A tracked robot's belt is tensioned by moving its rear axle, and this part lets a screw draw the axle's inner end backwards. Take as datum the axle's centre on the chassis plate's face: the 12 mm axle ends flush there, with an M6 thread, in a 12.3 mm slot that lets it move 2 mm back and 8 mm forward. An M4 × 40 cap screw runs parallel to the plate, 4 mm off its face, through a fixed block that lies 42 to 58 mm behind the datum. Only 10 mm off the plate is free, grit gets in, the belt puts up to 300 N on the screw, and four are needed a year.

The part has to bridge the slot, hold the axle's end and offer a thread to the screw behind it. I cut it by laser from 7.94 mm 6061 plate. That stock leaves 2 mm of metal on each side of an M4 thread in its edge, and stays inside the 10 mm of room.

A round nose of 10 mm radius overlaps the slot by nearly 4 mm a side. The M6 screw's head is countersunk, so nothing stands proud. The tail narrows to 10 mm and ends 30 mm behind the axle, which keeps it 10 mm from the block at the rear end of travel.

The screw's tip lies 18 mm behind the datum, so it enters the tail by 12 mm, by 14 mm at the rear end, and by 4 mm at the forward end, where the belt is slack. The thread is 15.5 mm deep to suit. Across the thread the stress is 300 / (10 × 7.94 − 12.6) = 4.5 MPa.

CAD program (CadQuery, mm):

```python
"""Draw eye."""

from math import acos, atan2, cos, hypot, sin
import cadquery as cq

SLAB = 7.94
PITCH = {2.5: 0.45, 3: 0.5, 4: 0.7, 5: 0.8, 6: 1.0}  # ISO 261
CLEAR = {2.5: 2.9, 3: 3.4, 4: 4.5, 5: 5.5, 6: 6.6}  # ISO 273
DRAW_R = 10
DRAW_TAIL = 30


def tap(part, face, place, size, depth):
    """A blind thread, with the tap drill running on."""
    part = part.faces(face).workplane(origin=place).hole(size, depth)
    return part.faces(face).workplane(origin=place).hole(size - PITCH[size], depth + 3 * PITCH[size])


def sink(part, face, place, size):
    """A hole for an ISO 10642 head."""
    return part.faces(face).workplane(origin=place).cskHole(CLEAR[size], 2.24 * size, 90)


def nosed(r, length, half):
    """A round nose about the origin, whose flanks run to a width of 2 x half at length."""
    turn = acos(r / hypot(length, half)) + atan2(half, length)
    return (
        cq.Workplane("XY")
        .moveTo(length, -half)
        .lineTo(length, half)
        .lineTo(r * cos(turn), r * sin(turn))
        .threePointArc((-r, 0), (r * cos(turn), -r * sin(turn)))
        .close()
    )


def make_draw_eye():
    part = nosed(DRAW_R, DRAW_TAIL, DRAW_R / 2).extrude(SLAB).rotate((0, 0, 0), (0, 0, 1), 180)
    part = sink(part, ">Z", (0, 0, SLAB), 6)
    return tap(part, "<X", (-DRAW_TAIL, 0, SLAB / 2), 4, 15.5)


result = make_draw_eye()
```
